A crop spraying drone stands on four splayed legs joined in pairs by skids. Heights are from the floor.

- The skid's axis is at 18 mm, 330 mm from the middle. The leg leans in by 18 degrees towards the top.
- Its foot goes into a plastic tee, whose bore narrows from 20.9 mm at the mouth to 20.1 mm at a floor 13 mm up the leg from the skid's axis; an M4 cross bolt follows at 38 mm, square to the skid.
- A tank bracket slides on from above and is bolted across, along the skid's direction, at 297.3 mm up the leg.
- The top meets a level plate at 583 mm inside a 50 mm socket with a 20.25 mm bore, bolted across at 554.1 mm up the leg, in the same direction.
- On one leg, a radar stalk is screwed on at 187.2 mm up the leg, square to the skid. Its screw and all the cross bolts are M4.
- A bad landing puts 270 N upward on each foot.
- 2,000 a year; washed daily.

The bores ask for a 20 mm round, and a straight tube needs no tool. I use drawn 6061-T6 with a 1.5 mm wall, sawn square at the foot and mitred by 18 degrees at the top so that it meets the level plate.

The worst bending is where the leg enters its socket. The foot stands 168 mm further out, so 270 N gives 45 N m. The tube's section modulus is 375 mm3, which makes 120 MPa, about half the alloy's yield.

The bolts for socket and bracket run along the skid's direction. Their 4.5 mm holes then lie on the tube's neutral line, where bending hardly loads them. The tee's bolt and the radar's screw cross the other way, but lower down, where the moment is smaller. Every leg gets the radar hole, so there is only one leg to make and stock. Holes are drilled in a jig, then the tube is anodised.

The model, in build123d:

```python
"""Leg. The origin lies on the skid's axis, 18 over the floor; z runs up the leaning leg, x points outward and y along the skid."""

import math
from build123d import *

ARM_Z = 610  # arm axes over the floor; heights in the body and the arms count from here
CLEAR = {3: 3.4, 4: 4.5, 5: 5.5, 6: 6.6}  # clearance holes
PITCH = {3: 0.5, 4: 0.7, 5: 0.8, 6: 1.0, 10: 1.0}  # M10 x 1 is a fine thread
DECK_Z = 25
PLATE_T = 2
LEG_D = 20
LEG_WALL = 1.5
LEG_SPLAY = 18
SKID_Z = 18
SOCKET_BOLT = 40
BRACKET_BOLT = 16
TEE_FLOOR = 13
TEE_BOLT = 38
RADAR_Z = 196
LUG_Z = (316, 342)


def sin(a):
    return math.sin(math.radians(a))


def cos(a):
    return math.cos(math.radians(a))


def tan(a):
    return math.tan(math.radians(a))


def aim(at, way):
    """The place at a point whose z points along a way."""
    return Plane(origin=at, z_dir=way).location


def outline(corners, r=0):
    """A face through corners (x, y) or (x, y, radius), anticlockwise."""
    corners = [(c[0], c[1], c[2] if len(c) > 2 else r) for c in corners]
    if sum(a[0] * b[1] - a[1] * b[0] for a, b in zip(corners, corners[1:] + corners[:1])) < 0:
        corners.reverse()
    stops, edges = [], []
    for k, (x, y, radius) in enumerate(corners):
        here = Vector(x, y)
        back, on = ((Vector(*corners[i % len(corners)][:2]) - here).normalized() for i in (k - 1, k + 1))
        half = back.get_angle(on) / 2
        if radius:
            reach = radius / tan(half)
            stops.append((here + back * reach, here + (back + on).normalized() * (radius / sin(half) - radius), here + on * reach))
        else:
            stops.append((here, None, here))
    for (a, middle, b), (c, _, _) in zip(stops, stops[1:] + stops[:1]):
        if middle is not None:
            edges.append(Edge.make_three_point_arc(a, middle, b))
        if (c - b).length > 1e-6:
            edges.append(Edge.make_line(b, c))
    return Face(Wire(edges))


def spun(profile):
    """A profile of (radius, z) revolved about z."""
    return Solid.revolve(Plane.XZ * outline(profile), 360, Axis.Z)


def hole(at, way, d, depth, tap=0, ream=False, sink=0):
    """A drilled hole; with tap, the length of its thread; with sink, the chamfer at its mouth."""
    return dict(at=tuple(at), way=tuple(Vector(way).normalized()), d=d, depth=depth, tap=tap, ream=ream, sink=sink)


def drilled(holes):
    """The room that holes take: threads at their major diameter, with the tap drill's hole and point beyond."""
    rooms = []
    for h in holes:
        r = (h["d"] - PITCH[h["d"]] * bool(h["tap"] and h["tap"] < h["depth"])) / 2 if h["tap"] else h["d"] / 2
        mouth = [(r + h["sink"], 0), (r, h["sink"])] if h["sink"] else [(r, 0)]
        thread = [(h["d"] / 2, 0), (h["d"] / 2, h["tap"]), (r, h["tap"])] if r < h["d"] / 2 else mouth
        rooms.append(spun([(0, 0), *thread, (r, h["depth"]), (0, h["depth"] + r / tan(59))]).moved(aim(h["at"], h["way"])))
    return rooms


LEG_TOP = ARM_Z - DECK_Z - PLATE_T
LEVEL = Plane(origin=(0, 0, 0), x_dir=(cos(LEG_SPLAY), 0, -sin(LEG_SPLAY)), z_dir=(sin(LEG_SPLAY), 0, cos(LEG_SPLAY)))


def up_leg(z):
    """How far up the leg from the skid's axis a height lies."""
    return (z - SKID_Z) / cos(LEG_SPLAY)


def cross_hole(z, d, way=(0, 1, 0)):
    return hole(Vector(0, 0, z) - Vector(way) * d / 2, way, CLEAR[4], d + 2)


LEG_HOLES = [cross_hole(TEE_BOLT, LEG_D, (1, 0, 0)), cross_hole(up_leg(LUG_Z[0]) - BRACKET_BOLT, LEG_D), cross_hole(up_leg(LEG_TOP) - SOCKET_BOLT, LEG_D),
             cross_hole(up_leg(RADAR_Z), LEG_D, (1, 0, 0))]

with BuildPart() as leg:
    with BuildSketch(Plane.XY.offset(TEE_FLOOR)):
        Circle(LEG_D / 2)
        Circle(LEG_D / 2 - LEG_WALL, mode=Mode.SUBTRACT)
    extrude(amount=up_leg(LEG_TOP))
    split(bisect_by=Plane(origin=(0, 0, up_leg(LEG_TOP)), z_dir=LEVEL.z_dir), keep=Keep.BOTTOM)
    add(drilled(LEG_HOLES), mode=Mode.SUBTRACT)

result = leg.part
```
